On our turntable, the tonearm's height is set by turning a painted aluminium ring by hand. The ring would otherwise rub on the floor of a round well in the lacquered MDF plinth. Please design what goes between.

The well is 80 mm across. The ring's lower face runs from 63.3 to 77.4 mm in diameter and presses with less than 10 N. Inside it stands a fixed base 63 mm across, held down to the well's floor by three 3.5 mm wood screws on a 19 mm radius. The arm's wires pass through the base's 16 mm centre hole. Ring and base must stand at the same level, 1 mm above the well's floor.

It has to turn smoothly for years without oil, which would stain the lacquer. We build 3,000 a year.

One flat washer under both ring and base gives them the same level without any fitting, so the piece is a plain disc 1 mm thick.

Acetal slides on paint without oil. The load is no problem: 10 N on the ring's 1,560 mm² is under 0.01 MPa. The disc is laser-cut from sheet, which holds the thickness and needs no tool.

It is 79 mm across, 0.5 mm clear of the well all round, and reaches past the ring's face on both sides, so the ring never runs on an edge. The centre hole matches the base's 16 mm, for the wires. Three 4.5 mm holes let the wood screws pass with 0.5 mm to spare all round. The screws clamp the disc under the base, so it cannot turn along with the ring.

The model, in CadQuery:

```python
"""Slip plate."""

import cadquery as cq

WELL_D = 80
WIRE_HOLE = 16
SLIP_T = 1
BASE_SCREW_R = 19

result = (
    cq.Workplane("XY")
    .circle((WELL_D - 1) / 2)
    .circle(WIRE_HOLE / 2)
    .extrude(SLIP_T)
    .faces(">Z")
    .workplane(origin=(0, 0, SLIP_T))
    .polarArray(BASE_SCREW_R, 0, 360, 3)
    .hole(2 * 2.25)
)
```
